Behind a dispenser's moving carriage, a cable chain needs something to hold on to; design that link, 300 a year. Take x from the carriage's middle, y back from the machine's front, and heights from the carriage plate's top edge. That edge, y 285 to 300, has M3 threads at y 292.5, x −9 and 5. The chain's end bracket is 30 mm wide, centred on y 419, lies from x −8 to 20, and has M3 screws at x −2, y 412 and 426; its underside is 2 mm up. A motor fills the space below from the plate back to y 395, to 1 mm under the edge. A hood roof stands 19 mm above at the front and rises rearward, and the hood's rear wall at y 402 is open from x −48 to 20. Allow 10 N from chain and lines, and hardly any sag.

A flat strip would be too limp. At 2 mm thick and 30 wide, 10 N at 119 mm overhang bends it 10 x 119³ / (3 x 210,000 x 20) = 1.3 mm. One edge folded up into a 16 mm rib brings that down to about 0.02 mm.

The rib points upward because the motor is just below, and 16 mm still fits under the roof. It stops at y 402, since the chain's bracket crosses its line beyond that.

The part is 2 mm DC01, laser-cut, bent once and painted. The thickness also sets the height of the chain's seat.

Two plain holes take the screws into the carriage plate. At the chain's end, two holes take clinch nuts from below, so the chain can be unscrewed from above without holding a nut.

The part in FreeCAD (millimetres):

```python
"""Chain arm. x = 0 in the carriage's middle. A rib stiffens it as far as the chain."""

import math
import FreeCAD as App
import Part
from FreeCAD import Vector

PLATE = 15  # thickness of the carriage plate
CLEAR = {3: 3.4, 4: 4.5, 5: 5.5, 6: 6.6, 8: 9}
CLINCH = {3: 4.2, 4: 5.4}  # holes for self-clinching nuts and standoffs; no thread is cut in sheet
TOP_Z = 545
BEAM_SEAT_Y = 338
RAIL_15_TALL = 16  # miniature profile rail 15
CARRIAGE_AT = 33
X_SLIDE_T = 12
BRIDGE_H = 10
Z_SEAT_Y = BEAM_SEAT_Y - RAIL_15_TALL - X_SLIDE_T - BRIDGE_H - PLATE
CHAIN_Y, CHAIN_W, CHAIN_H, CHAIN_PITCH, CHAIN_BEND, CHAIN_TURN_X = 419, 30, 16, 18, 30, 113
CHAIN_FIXED, CHAIN_LOWER, CHAIN_UPPER = 11, 4, 7  # links that never move; links of the lower and upper run that do
CHAIN_ANGLES = [0] * (CHAIN_FIXED + CHAIN_LOWER) + list(range(CHAIN_BEND, 180, CHAIN_BEND)) + [180] * CHAIN_UPPER
CHAIN_END_SCREWS = [(-22, -7), (-22, 7)]


def chain_pins(angles):
    """x and z of the chain's pins, from its fixed end, for links that lie at these angles."""
    pins = [(CHAIN_TURN_X - (CHAIN_FIXED + CHAIN_LOWER) * CHAIN_PITCH, TOP_Z + CHAIN_H / 2)]
    for a in map(math.radians, angles):
        pins.append((pins[-1][0] + CHAIN_PITCH * math.cos(a), pins[-1][1] + CHAIN_PITCH * math.sin(a)))
    return pins


CHAIN_PINS = chain_pins(CHAIN_ANGLES)
ARM_T, ARM_HALF, ARM_RIB, ARM_SCREWS_X = 2, 15, 16, (-9, 5)
UP = Vector(0, 0, 1)


def drilled(spots, d, depth):
    """Cylinders that cut holes upwards from z = 0."""
    return [Part.makeCylinder(d / 2, depth, Vector(x, y, 0), UP) for x, y in spots]


def flange(x, span, height, t):
    """A square bend and its leg, along y. x: the leg's outer face; span: the bend along y."""
    r = t
    cx, cz = x - r - t, r + t  # centre of the bend
    s = math.sqrt(0.5)

    def at(px, pz):
        return Vector(px, span[0], pz)

    outer = Part.Arc(at(cx, 0), at(cx + (r + t) * s, cz - (r + t) * s), at(x, cz))
    inner = Part.Arc(at(x - t, cz), at(cx + r * s, cz - r * s), at(cx, t))
    wire = Part.Wire([
        outer.toShape(),
        Part.makeLine(at(x, cz), at(x, height)),
        Part.makeLine(at(x, height), at(x - t, height)),
        Part.makeLine(at(x - t, height), at(x - t, cz)),
        inner.toShape(),
        Part.makeLine(at(cx, t), at(cx, 0)),
    ])
    return Part.Face(wire).extrude(Vector(0, span[1] - span[0], 0))


def chain_end_screws(pin):
    return [(pin[0] + x, CHAIN_Y + y) for x, y in CHAIN_END_SCREWS]


ARM_CHAIN_SCREWS = [(x + CARRIAGE_AT, y) for x, y in chain_end_screws(CHAIN_PINS[-1])]

flat = ARM_HALF - 2 * ARM_T
arm = Part.makeBox(flat + ARM_HALF, CHAIN_Y + CHAIN_W / 2 - Z_SEAT_Y, ARM_T, Vector(-ARM_HALF, Z_SEAT_Y, 0))

# round the upright edges, except where the rib's bend begins
corners = []
for e in arm.Edges:
    c = e.CenterOfMass
    if abs(c.z - ARM_T / 2) < 1e-6 and not (c.x > 0 and c.y < CHAIN_Y):
        corners.append(e)
arm = arm.makeFillet(2, corners)

arm = arm.fuse(flange(ARM_HALF, (Z_SEAT_Y, CHAIN_Y - CHAIN_W / 2 - 2), ARM_RIB, ARM_T)).removeSplitter()
holes = drilled([(x, Z_SEAT_Y + PLATE / 2) for x in ARM_SCREWS_X], CLEAR[3], ARM_T)
holes += drilled(ARM_CHAIN_SCREWS, CLINCH[3], ARM_T)
arm = arm.cut(holes)

result = arm
Part.show(result)
```
